This ratchet wheel turns M6 nuts, 10 mm across flats, through an ISO 691 opening of 10.04 to 10.19 mm that must pass long studs and accept a nut from either face. It runs in 15.5 mm bores in two plates, each 1.9 mm thick with inner faces 4 mm apart and 0.2 mm chamfers on the bores' inner edges, under heads of 20 mm diameter. From its axis, with x towards the pawl's pivot at 15.3 mm, the seated pawl's nose is a 76 degree corner at (7.6, -3.1), rounded to 0.6 mm, with its driving flat at -52 degrees and its back at +24 degrees to x; the pawl is 3.8 mm thick, must drop in at least every 20 degrees, and pushes with 2.42 kN at 20 N m, once with double that, in a greased but unsealed head, on 20,000 wrenches a year.

One tooth takes the whole 2.42 kN, so the wheel is 42CrMo4 at 50 HRC. It is cold forged, the hexagon broached and the teeth milled before hardening; hubs and flange are ground afterwards, then blackened and oiled.

Twenty-one teeth give a pitch of 17.1 degrees. Each gap copies the pawl's nose, including its 0.6 mm radius, and the tips reach 19.4 mm diameter, inside the head. The straight driving face is 0.92 mm high: 2,420 / (3.8 × 0.92) = 690 MPa. About 2.7 mm of metal remains between tooth root and hexagon corner.

The 3.8 mm flange has 0.2 mm of end float. Hubs of 15.35 mm have 0.15 mm of play, and the 8 mm height puts them 0.1 mm proud of each plate.

The opening is 10.1 mm across flats. Grooves of 0.9 mm radius free the nut's corners, so the flats do the driving. A 12 mm conical mouth on each face guides the nut in.

The part in FreeCAD (millimetres):

```python
"""Wheel 10, drawn with its axis on z, its mid-height at z = 0 and corners of its hexagon on x.

In the wrench, with x towards the pawl's pivot, it stands turned by HEX_ANGLE about z. NOSE counts from that pivot.
"""

import FreeCAD as App
import Part
from FreeCAD import Vector
from math import cos, hypot, radians, sin, tan

NUT, BORE, PIVOT, TEETH, HEX_ANGLE = 10, 15.5, 15.3, 21, 41
GAP = 4  # between the plates' inner faces
WHEEL_H = 8
HUB_PLAY, END_FLOAT = 0.15, 0.2  # on ground faces
FLANGE_T = GAP - END_FLOAT  # also the pawl's thickness
HUB_CHAMFER = 0.2
HUB_ROOT_R = 0.2  # the bores' inner edges are chamfered to clear it
HEX_PLAY = 0.1  # ISO 691 opening for a 10 mm hexagon (M6 nut)
HEX_RELIEF_R = 0.9  # a round groove in each corner, so that the flats bear on the nut and its corners go free
MOUTH_RATIO, MOUTH_ANGLE = 1.2, 30  # lead-in: its diameter to the nut's size, its slope to the face
TOOTH_H, GAP_ANGLE = 1.5, 76  # depth of a tooth gap, and the angle from its driving face to its ramp
NOSE, NOSE_W, NOSE_R = Vector(-7.7, -3.1, 0), 3.8, 0.6  # the corner that fills a tooth gap; its radius is the teeth's root radius too
NOSE_ANGLE = 38  # the tooth's thrust passes on the wheel's side of the pivot and holds the nose in

Z = Vector(0, 0, 1)


def polar(length, angle):
    return Vector(length * cos(radians(angle)), length * sin(radians(angle)), 0)


FACE_ANGLE = NOSE_ANGLE - 90
RAMP_ANGLE = FACE_ANGLE + GAP_ANGLE


def tip_d():
    """The tooth gaps reach down to the seated nose."""
    return 2 * (hypot(PIVOT + NOSE.x, NOSE.y) + TOOTH_H)


def at_gap():
    """The corner of the tooth gap that holds the nose, on a wheel whose hexagon has its corners on x."""
    turn = App.Placement(Vector(0, 0, 0), App.Rotation(Z, -HEX_ANGLE))
    return turn * App.Placement(NOSE + Vector(PIVOT, 0, 0), App.Rotation())


hub_r, mouth_r = (BORE - HUB_PLAY) / 2, MOUTH_RATIO * NUT / 2
corner_r = (NUT + HEX_PLAY) / 2 / cos(radians(30))

corner = Vector(0, 0, -FLANGE_T)
outline = Part.makePolygon(
    [corner, corner + polar(NOSE_W, FACE_ANGLE), corner + polar(NOSE_W, RAMP_ANGLE), corner]
)
tooth_gap = Part.Face(outline).extrude(Vector(0, 0, 2 * FLANGE_T))
upright = [e for e in tooth_gap.Edges if e.BoundBox.ZLength > FLANGE_T]
tooth_gap = tooth_gap.makeFillet(NOSE_R, upright)
tooth_gap.Placement = at_gap()
tooth_gaps = [tooth_gap.rotated(Vector(0, 0, 0), Z, i * 360 / TEETH) for i in range(TEETH)]

flange = Part.makeCylinder(tip_d() / 2, FLANGE_T, Vector(0, 0, -FLANGE_T / 2))
flange = flange.rotated(Vector(0, 0, 0), Z, -HEX_ANGLE)  # puts the cylinder's seam in a tooth gap
flange = flange.cut(tooth_gaps)

grooves = []
for angle in range(0, 360, 60):
    centre = polar(corner_r - HEX_RELIEF_R, angle)
    # the groove runs through the hexagon's corner and meets the flats 60 degrees to either side
    grooves.append(
        [centre + polar(HEX_RELIEF_R, angle + a) for a in (-60, 0, 60)]
    )
edges = []
for i, groove in enumerate(grooves):
    edges.append(Part.LineSegment(grooves[i - 1][2], groove[0]).toShape())
    edges.append(Part.Arc(*groove).toShape())
socket = Part.Face(Part.Wire(edges)).extrude(Vector(0, 0, 2 * WHEEL_H))
socket = socket.translated(Vector(0, 0, -WHEEL_H))

hub = Part.makeCylinder(hub_r, WHEEL_H, Vector(0, 0, -WHEEL_H / 2))
hub = hub.makeChamfer(HUB_CHAMFER, [e for e in hub.Edges if isinstance(e.Curve, Part.Circle)])
wheel = hub.fuse(flange)
roots = [
    e
    for e in wheel.Edges
    if hypot(e.CenterOfMass.x, e.CenterOfMass.y) < 1 and abs(e.CenterOfMass.z) < GAP / 2
]
wheel = wheel.makeFillet(HUB_ROOT_R, roots).cut(socket)
for side in (1, -1):
    mouth = Part.makeCone(
        mouth_r,
        0,
        mouth_r * tan(radians(MOUTH_ANGLE)),
        Vector(0, 0, side * WHEEL_H / 2),
        Vector(0, 0, -side),
    )
    wheel = wheel.cut(mouth)

result = wheel
Part.show(result)
```
